This is the backbone of a bottle conveyor, 60 a year: it supports a 100 mm belt between two 58 mm rollers whose axes are 1,974 mm apart, and it must lie level with their tops while the returning run passes 58 mm lower. Bottles of up to 150 g lie nose to tail on the belt, which presses along the beam with up to 700 N, and supports hold it 144, 945 and 1,774 mm from the drive roller's axis. End plates, guides, sensor posts and legs all fix to its two sides with M5 screws, and many of them must slide along it when the bottle changes; the room is dry and the machine is wiped daily.

An extruded aluminium profile with a nut slot in each side answers the main need: anything can be fixed or moved along its length without drilling. The shop only saws it to 1,903 mm, which leaves 5 mm to the drive roller and 8 mm to the other.

It is 120 mm wide, so the belt runs on a flat top with 10 mm to spare at each edge. At 40 mm high it leaves 18 mm above the returning run.

Each slot has an 8 mm mouth and widens to 18 mm behind 2 mm lips, which hold the nuts. Hollow chambers leave walls of about 3 mm and a section near 1,260 mm². The belt's 700 N is then 0.6 MPa, and because it acts at the rollers' axes, 9 mm below the beam's middle, bending adds 0.4 MPa. That is only 1 MPa in all, so the slots and the belt set the section, not strength.

CAD program (CadQuery, mm):

```python
"""Conveyor beam. x starts at its end by the drive roller, 34 mm from that roller's axis; y and z start in the middle of the section."""

import cadquery as cq

BEAM_L = 1903
BEAM_W = 120
BEAM_H = 40
LANE_Y = BEAM_W / 2

BEAM_SLOT = [(0, 4), (2, 4), (2, 9), (7, 9), (12, 4), (12, -4), (7, -9), (2, -9), (2, -4), (0, -4)]  # depth, height: slot 8
BEAM_SECTION = [q for s in (1, -1) for q in [(s * LANE_Y, -s * BEAM_H / 2), *[(s * (LANE_Y - d), -s * h) for d, h in BEAM_SLOT], (s * LANE_Y, s * BEAM_H / 2)]]
BEAM_VOIDS = [[(-20, -17), (20, -17), (20, 17), (-20, 17)]] + [[(s * y, z) for y, z in ((23, -17), (57, -17), (57, -12), (52, -12), (45, -5), (45, 5), (52, 12), (57, 12), (57, 17), (23, 17))] for s in (1, -1)]

beam = cq.Workplane("YZ").polyline(BEAM_SECTION).close().extrude(BEAM_L)
for void in BEAM_VOIDS:
    beam = beam.cut(cq.Workplane("YZ").polyline(void).close().extrude(BEAM_L))

result = beam
```
